- Upper half of a clamp that fixes a drone's motor to its arm tube. Two per motor, 25 mm inboard and outboard of the motor's axis. 4,000 a year.
- Tube: 19.8 mm outside. Its axis is the datum.
- Above: the motor's plate, 31 mm wide, underside at 14.5 mm. M2.5 screws at 12.5 mm each side come down to 10 mm.
- Below: the other half of the clamp. M2.5 bolts on the same centres come up to 9 mm.
- The tube has a 2.55 mm key hole on top under the inboard clamp, to set the motor square.
- When a motor is changed, this half leaves with the plate.
- Loads per motor: 27 N upward, 0.6 N m about the motor's axis.

The loads are small. The torque puts 0.6/0.05 = 12 N sideways on each clamp and thrust adds 13.5 N, so the screws and the tube set the shape.

The block is 31 mm wide like the plate and 8 mm thick, with a half-round seat of the tube's own 19.8 mm. It ends 0.3 mm above the axis, so the bolts close on the tube before the halves can meet.

One M2.5 thread runs right through on each side. The plate's screws use its top 4.5 mm and the clamp bolts its lower 8.7 mm, with 1 mm between their tips. The bolts can then come out while this half stays on the plate.

A reamed hole in the crown holds a pressed 2.5 mm dowel for the tube's key hole. All caps have the hole, so one part serves both positions. It is milled from 6061, then tapped and reamed in a jig.

The model, in build123d:

```python
"""Clamp cap. The upper half stays on the motor plate. It is tapped M2.5 right through, and carries the key."""

from build123d import *

TUBE_GRIND = 0.2  # arm and leg tubes are centreless ground this much under their drawn diameter
KEY_D = 2.5
PIN_PRESS = 0.02
TUBE_STOCK = 20
TUBE_D = TUBE_STOCK - TUBE_GRIND
MOUNT_W = 31
CLAMP_T = 8
CLAMP_H = 14.5
CLAMP_GAP = 0.6
CLAMP_BOLT_Y = 12.5
UP = (Align.CENTER, Align.CENTER, Align.MIN)


def clamp_profile():
    with BuildSketch() as face:
        with Locations((0, CLAMP_GAP / 2)):
            Rectangle(MOUNT_W, CLAMP_H - CLAMP_GAP / 2, align=(Align.CENTER, Align.MIN))
        Circle(TUBE_D / 2, mode=Mode.SUBTRACT)
    return face.sketch


def clamp_block(hole):
    with BuildPart() as clamp:
        extrude(Plane.YZ * clamp_profile(), amount=CLAMP_T / 2, both=True)
        with Locations((0, CLAMP_BOLT_Y), (0, -CLAMP_BOLT_Y)):
            Cylinder(hole / 2, CLAMP_H, align=UP, mode=Mode.SUBTRACT)
    return clamp.part


with BuildPart() as cap:
    add(clamp_block(2.5))
    Cylinder((KEY_D - PIN_PRESS) / 2, CLAMP_H, align=UP, mode=Mode.SUBTRACT)

result = cap.part
```
